An 8 kg bench pump is carried in one hand.
- The part stands on two small shelves, 80 mm apart between centres, each 5 mm thick. M4×12 screws come up through them from below.
- The shelves lie 17.5 mm below the pump's top, in a notch 90 mm wide.
- Fingers must fit between the grip and the pump's top.
- It may rise at most 75 mm above the shelves.
- Design load: 150 N straight up, which allows for a jerk.
- It is touched with bare hands, so no sharp edges.
- Indoor use, 5 to 40 °C.
- Make 3,000 a year.

At 3,000 a year a die casting pays for its tool and comes out almost finished: only the feet are faced and two M4 holes tapped, 10 mm deep. The alloy is A380, with a black powder coat for the hand.

The hoop is 49 mm high and about 7 mm thick, so its underside is 42 above the shelves and 24.5 above the pump's top, enough for fingers. It is 87 mm wide outside, which fits the 90 mm notch. The opening of 73 mm is too narrow for all four fingers of a large hand, which is about 95 mm across the knuckles. Three fingers, about 69 mm together, go in and carry the 8 kg; the notch sets that.

Taken as a simple beam with the load in its middle, the grip sees 150 × 80/4 = 3,000 N·mm. On a section modulus of about 51 mm³ that is 59 MPa, well under the alloy's yield of about 160.

The hoop's inner and outer walls have 2° of draft from the middle plane, so the die parts there, and the edges are rounded to 1.2 mm.

CAD program (OpenSCAD, mm):

```openscad
// Handle. Its feet stand on the shelves at y = 0; y points up, x along the grip.

$fn = 96;

HANDLE_SPAN = 80;
HANDLE_H = 49;
HANDLE_T = 7;
HANDLE_R = 10;
DRAFT = 2;
FILLET = 1.2;

eps = 0.01;

// A solid of revolution about z, from [diameter, z] points.
module turned(profile) {
    rotate_extrude()
        polygon([for (p = profile) [p[0] / 2, p[1]]]);
}

// A blind tapped hole, down from z = 0.
module tapped(d, pitch, depth, spare = 2) {
    core = d - pitch;
    turned([
        [0, eps], [d, eps], [d, -depth], [core, -depth],
        [core, -depth - spare],
        [0, -depth - spare - core / 2 * tan(20)]
    ]);
}

// The bar's section, widest at the parting line, drafted and rounded both ways.
module bar_section() {
    z = HANDLE_T / 2 - FILLET;
    x = HANDLE_T / 2 - z * tan(DRAFT) - FILLET / cos(DRAFT);
    hull() {
        circle(d = HANDLE_T, $fn = 4);
        for (sx = [-1, 1], sz = [-1, 1])
            translate([sx * x, sz * z])
                circle(r = FILLET);
    }
}

module handle_casting() {
    bend_r = HANDLE_R - HANDLE_T / 2;
    bend_x = HANDLE_SPAN / 2 - bend_r;
    bend_y = HANDLE_H - HANDLE_R;

    // grip
    translate([0, HANDLE_H - HANDLE_T / 2, 0])
        rotate([90, 0, 90])
            linear_extrude(2 * (bend_x + eps), center = true)
                bar_section();

    for (side = [0, 1])
        mirror([side, 0, 0]) {
            // leg
            translate([HANDLE_SPAN / 2, bend_y + eps, 0])
                rotate([90, 0, 0])
                    linear_extrude(bend_y + eps)
                        bar_section();
            // bend
            translate([bend_x, bend_y, 0])
                rotate_extrude(angle = 90)
                    translate([bend_r, 0])
                        bar_section();
        }
}

difference() {
    handle_casting();
    for (s = [1, -1])
        translate([s * HANDLE_SPAN / 2, 0, 0])
            rotate([90, 0, 0])
                tapped(4, 0.7, 10);
}
```
